- The turning member of a holding brake that clamps a motor shaft when power is off.
- It slides on a steel hub with a square of 30 mm across flats, whose corners are turned to 36 mm. Datum: the hub's axis.
- One side meets a flat steel plate with a 38 mm bore, the other a flat steel armature with a 24 mm bore.
- Three 7 mm spacers, 11 mm long, stand round it on a 65 mm circle. Between them must fit this piece, the 4.8 mm armature and 0.2 mm of air.
- Springs clamp it with 480 N; it must hold 7 N·m.
- The braked shaft may have 0.7° of play in all. The armature takes 0.21° of it, in its notches round the spacers; the rest is for hub and disc.
- Released, it spins at up to 4,500 rpm, dry and hot.
- 2,000 a year.

The spacers fix the thickness: 11 − 4.8 − 0.2 = 6 mm. They also limit the diameter to 58 mm, and 56 mm leaves 1 mm all round.

A filled phenolic compound has a friction of about 0.4 on steel and stands the heat. Two faces at a mean radius near 23 mm then hold 480 × 0.4 × 2 × 0.023 = 8.8 N·m. The pressure is only about 0.36 MPa.

The blank is pressed hot in a shut mould, which is quick but leaves draft and a loose thickness. Thickness sets the brake's air gap, so both sides are faced, to ±0.03 mm. The square is broached to 30.08 mm. Its 0.08 mm of play over the hub's 9.95 mm half-flat gives 0.46° of rock. With the armature's 0.21° that makes 0.67°, inside the 0.7° allowed. Corners have a 5 mm radius, which spares the brittle material a notch and still clears the hub. A 0.5 mm chamfer on one side leads the hub in.

The part in CadQuery (millimetres):

```python
"""Friction disc. With stock, the moulded blank, whose square has draft."""

import math
import cadquery as cq

EDGE = 0.5  # usual lead-in chamfer
DISC_T = 6
DISC_D = 56
DISC_CORNER_R = 5
DISC_DRAFT = 1
DISC_PLAY = 0.08
HUB_AF = 30


def rise(depth, angle):
    return depth * math.tan(math.radians(angle))


stock = 0

thickness, square = DISC_T + 2 * stock, HUB_AF + DISC_PLAY
disc = (
    cq.Workplane("XZ")
    .moveTo(0, -stock)
    .lineTo(DISC_D / 2, -stock)
    .lineTo(DISC_D / 2 - rise(thickness, DISC_DRAFT), thickness - stock)
    .lineTo(0, thickness - stock)
    .close()
    .revolve(360, (0, 0, 0), (0, 1, 0))
)
opening = (
    cq.Workplane("XY", origin=(0, 0, -stock))
    .placeSketch(
        cq.Sketch()
        .rect(square - 2 * stock, square - 2 * stock)
        .vertices()
        .fillet(DISC_CORNER_R - stock)
    )
    .extrude(thickness, taper=-DISC_DRAFT if stock else 0)
)

result = (
    disc.cut(opening)
    .faces(">Z")
    .wires(cq.selectors.LengthNthSelector(0))
    .edges()
    .chamfer(EDGE + 2 * stock - rise(thickness, DISC_DRAFT) * bool(stock))
)
```
